Design the conductor that joins the undersides of four power chips to a terminal. It lies on an alumina tile of 73 x 27 mm, which cools it. Positions are from the tile's centre, x lengthwise.

- Two chips of 11 x 9 mm at x = -14 and 12, and two of 8 x 6 mm at x = -27 and -1, are soldered on, all centred at y = -1.5.
- Terminal feet land within x = 21 to 35, y = 7.3 to 11.7.
- An emitter conductor fills x = -35.5 to 18.5, y = 4.5 to 12.5. A signal conductor's edge runs along y = -7.5.
- Leave 1 mm to both conductors and to the tile's edge; up to 1200 V stands across the gel-filled gaps.
- Current is 200 A in total.
- 200,000 pieces a year.

The chips and the feet lie in different rows, so the part becomes an L: a strip 71 x 10 mm for the chips and, at one end, a land 16 mm long that reaches up beside the emitter conductor. The strip leaves 0.5 mm of copper beyond the larger chips on each side, for the solder's edge. All gaps and margins come out at 1 mm.

It is blanked from 0.3 mm oxygen-free copper and brazed to the tile. At its fullest the strip carries 200 A / 3 mm² = 67 A/mm². That would be far too much for a free strip, but here it makes only about 0.23 W per millimetre of length, which the tile takes away over the full 10 mm width. Every corner has a 0.5 mm radius, so that no sharp point faces a 1200 V gap.

CAD program (CadQuery, mm):

```python
"""Collector track. The origin is the centre of the strip's underside, at x = 0, y = -1.5 from the tile's centre."""

import cadquery as cq

TILE_L = 73
FOIL_T = 0.3
MARGIN, TRACK_GAP, TRACK_R = 1, 1, 0.5
EMITTER_W = 8
COLLECTOR_W = 10
LAND_L = 16
FOIL_L = TILE_L - 2 * MARGIN


def collector_outline():
    """The strip that carries the chips, with a land at one end for a terminal's feet."""
    x, y, land_y = FOIL_L / 2, COLLECTOR_W / 2, COLLECTOR_W / 2 + TRACK_GAP + EMITTER_W
    return [(-x, -y), (x, -y), (x, land_y), (x - LAND_L, land_y), (x - LAND_L, y), (-x, y)]


def make_collector_track():
    return (
        cq.Workplane("XY")
        .polyline(collector_outline())
        .close()
        .extrude(FOIL_T)
        .edges("|Z")
        .fillet(TRACK_R)
    )


result = make_collector_track()
```
